- Binds the 33 kV winding, the outermost layer of each transformer coil, against bursting in a short circuit.
- Winding outside: 410 x 616 mm, corner radius 165 mm, 600 mm high. Datum: its vertical axis and lower end.
- Coils stand side by side at 445 mm pitch across their 410 mm width. A 30 mm board fills each gap and must bear on both coils.
- Five tap joints lie on the front, 20 mm left of centre, at heights of 30, 165, 300, 435 and 570 mm. Their 16 mm² leads run off to the right, rising 20° from the surface.
- Fault: 0.54 kA x 2.55 at first peak x 831 turns = 1.14 MA. Over 0.6 m that gives 2.4 T, or about 2.3 MPa outward.
- Any closed loop round the coil sees 22.9 V.
- Works in mineral oil, up to 94 °C at the top.
- 600 a year.

Flat coil sides bow outward under the 2.3 MPa of a fault, so the winding needs a binding that follows its whole outline. A steel band would be a shorted turn at 22.9 V. I use glass tape in epoxy, wound on the coil under tension and cured with it, so that it fits without a mould.

The thickness comes from the pitch. Between two windings there is 445 - 410 = 35 mm. The board takes 30 mm, which leaves 2.5 mm for each band. A thinner band would leave the board loose, and the coils could not bear on each other.

The band covers the full 600 mm height and is parted only at the taps, by five round-ended windows of 70 x 24 mm. They fit in the 80 mm flat of the front, clear of the corners. From the joint, 55 mm of window lies ahead of the lead. At 20° the lead rises 20 mm in that length and clears the band. Belts 111 mm high remain between the windows.

The model, in build123d:

```python
"""Coil band. Glass tape in epoxy, wound on under tension and parted round the taps."""

from build123d import *

LEG_PITCH = 445
COIL_H, COIL_FLAT_X, COIL_FLAT_Y = 600, 80, 286  # the coils are rectangles with round corners
HV_R = (126, 165)
TAP_PITCH, TAP_WINDOW, BAND_T = 135, (70, 24), 2.5  # each tap leaves at its own turn, between two belts of the glass band
TAPS = 5
CUT = Mode.SUBTRACT


def band(length, width, radius, wall, height):
    """A closed band with round corners on z = 0, by its outside sizes."""
    with BuildPart() as part:
        with BuildSketch():
            RectangleRounded(length, width, radius)
            RectangleRounded(length - 2 * wall, width - 2 * wall, radius - wall, mode=CUT)
        extrude(amount=height)
    return part.part


def coil(radii, height):
    """A layer round a leg, between two corner radii."""
    return band(COIL_FLAT_X + 2 * radii[1], COIL_FLAT_Y + 2 * radii[1], radii[1], radii[1] - radii[0], height)


with BuildPart() as part:
    add(coil((HV_R[1], HV_R[1] + BAND_T), COIL_H))
    with BuildSketch(Plane.XZ), Locations((0, COIL_H / 2)), GridLocations(0, TAP_PITCH, 1, TAPS):
        SlotOverall(*TAP_WINDOW)
    extrude(amount=LEG_PITCH, mode=CUT)

result = part.part
```
